Front cover for the pelvis of a humanoid robot, 50 a year. It hides the frame and two hip drives, and people see it from close by. Datum: midway between the hip joints; x sideways, y back, z up.

- Frame: an upright plate with its front face at y = −45. Its sloping upper edges have M3 threads at y −42, x ±70, z 107 and x ±90, z 97, which point outward and up, one part out to two up. Four M6 screw heads, 10 mm across, stand out of its front to y −51, at x ±75, z −5 and x ±109, z 68, and three M4 heads, 7 mm across, to y −49, at x 0 and ±32, z 114. Along its foot the plate is solid from z −17 to 0.
- Rear cover: meets this one at y = 25.
- Hip drives: each comes out sideways on a carrier of 128 mm (along y) by 126 mm, centred at (±92, 25, 32), with its axis sloping 25° down and outward. The leg's bracket turns in front of it.
- Waist: a post 68 mm across rises through the top at the datum's x and y, from the frame's top at z 119 to the torso, which turns above z 126.
- Loads: knocks and leaning hands only.

The cover must wrap a frame with two tilted drives and leave three large openings, in 50 copies a year. No mould pays for that, so it is sintered in PA12 and painted.

I build it from flat facets with a wall of 2.5 to 4.6 mm, and 5 to 7.5 mm under the apron. Flat faces follow the sloping frame, and the folds between them stiffen the wall. The side openings, which it shares with the rear cover, are 154 × 130 mm, square to the hip axes, and clear the carriers by 13 and 2 mm. The plate and its M6 screw heads lie within those 13 mm, and the heads clear the opening's front edge by 1 mm. The top opening is 72 mm wide for the 68 mm post.

The four M3 screws sit on the upper slopes, in bosses 10 mm across that reach the frame. That leaves the lower part free, so two posts at x ±45 rest on the plate and stop the front from being pushed in.

A raised apron with a groove across it breaks up the front. The rear edge stops 0.3 mm short of the seam.

CAD program (CadQuery, mm):

```python
"""Pelvis front."""

import math
import cadquery as cq

HIP_X = 160
HIP_TILT = 25  # the hip pitch axes slope down and outward
HIP_PITCH_Y = 25
CLEARANCE = {3: 3.4}
GAP = 1  # between two links
LARGE_PLATE = 8  # thickness of the link that carries the large module
HIP_REACH = 66  # hip centre to the pitch module's output
HIP_RING = (64, 16, 40, 29)  # half width, thickness, places of the edge screws and dowels
CHEEK = 6
PELVIS_TOP = (46, 110, 119)  # half width, underside, top
WALL = 2.5
SEAM = 0.3  # half the gap between two shells
BOSS, WELL = 10, 6.4  # round a shell screw
PELVIS_ROWS = [(-68, 53, 46, -28, 78), (-3, 83, 74, -64, 108), (52, 109, 91, -82, 114), (93, 125, 100, -67, 108), (123, 62, 46, -54, 103)]
APRON_SEAM = 2
APRON = [(44, -67), (72, -3), (89, 52), (97, 92), (58, 113), (36, 95)]
PELVIS_FRONT = HIP_PITCH_Y - HIP_RING[0] - CHEEK
FIXINGS = [((s * x, PELVIS_FRONT + CHEEK / 2, PELVIS_TOP[2] - (x - PELVIS_TOP[0]) / 2), (s, 0, 2)) for s in (1, -1) for x in (70, 90)]


def both_sides(half):
    """A whole outline from its half at +x."""
    return [*half, *((-x, y) for x, y in half[::-1])]


def facets(rows, wall=0.0):
    """A solid with flat faces through rows of z, half width, half width of the front, front, back. With wall, the room inside it; a negative wall makes it larger."""
    wires = []
    for k, (z, half, nose, front, back) in enumerate(rows):
        z += wall * ((k == 0) - (k == len(rows) - 1) - 0.6 * (k == len(rows) - 2))
        half, nose, front, back = half - 1.3 * wall, nose - wall, front + 1.2 * wall, back - 1.2 * wall
        side = [(nose, front), (half, front + 0.7 * (half - nose)), (half, back - 0.7 * (half - nose)), (nose, back)]
        wires.append(cq.Wire.makePolygon([cq.Vector(x, y, z) for x, y in both_sides(side)], close=True))
    return cq.Workplane(obj=cq.Solid.makeLoft(wires, True))


PITCH_WAY = cq.Vector(math.cos(math.radians(HIP_TILT)), 0, -math.sin(math.radians(HIP_TILT)))
PITCH_PLANE = cq.Plane(cq.Vector(HIP_X, HIP_PITCH_Y, 0) - PITCH_WAY * (HIP_REACH + LARGE_PLATE + GAP), (0, -1, 0), PITCH_WAY)
FAR = 400
SEAT = 2.5  # under a shell screw's head

# raised apron on the front, in two fields
apron = (
    cq.Workplane("XZ", origin=(0, -20, 0))
    .polyline(both_sides(APRON))
    .close()
    .extrude(100)
    .edges("|Y and (<Z or >X or <X)")
    .fillet(4)
    .edges("|Y and >Z")
    .fillet(3)
    .edges("|Y")
    .edges(cq.selectors.BoxSelector((-40, -FAR, 94), (40, 0, 96)))
    .fillet(40)
    .cut(cq.Workplane(origin=(0, 0, APRON_SEAM)).box(FAR, FAR, 2.4))
)
front_half = cq.Workplane(origin=(0, HIP_PITCH_Y - SEAM - FAR / 2, 0)).box(FAR, FAR, FAR)
shell = facets(PELVIS_ROWS).union(facets(PELVIS_ROWS, -2.5).intersect(apron)).intersect(front_half)

# the room inside, around the screw bosses and the feet
feet = (
    cq.Workplane("XZ", origin=(0, PELVIS_FRONT, 0))
    .pushPoints([(-45, -6), (45, -6)])
    .circle(BOSS / 2)
    .extrude(40)
)  # these only bear on the frame's upright plate
room = facets(PELVIS_ROWS, WALL).cut(feet)
for at, way in FIXINGS:
    room = room.cut(cq.Workplane(cq.Plane(at, (0, 1, 0), way)).circle(BOSS / 2).extrude(90))
shell = shell.cut(room)

# openings for the hip pitch modules
opening = (
    cq.Workplane(PITCH_PLANE)
    .workplane(offset=-14)
    .sketch()
    .rect(154, 130)
    .vertices()
    .fillet(20)
    .finalize()
    .extrude(44)
)
shell = shell.cut(opening).cut(opening.mirror("YZ"))

# opening in the top
top_opening = (
    cq.Workplane("XY", origin=(0, 0, 110))
    .moveTo(36, 0)
    .lineTo(36, 38)
    .lineTo(-36, 38)
    .lineTo(-36, 0)
    .threePointArc((0, -36), (36, 0))
    .close()
    .extrude(30)
)
shell = shell.cut(top_opening)

# screw wells
for at, way in FIXINGS:
    plane = cq.Plane(at, (0, 1, 0), way)
    shank = cq.Workplane(plane).workplane(offset=-1).circle(CLEARANCE[3] / 2).extrude(SEAT + 1)
    head = cq.Workplane(plane).workplane(offset=SEAT).circle(WELL / 2).extrude(90 - SEAT)
    shell = shell.cut(shank.union(head))

result = shell
```
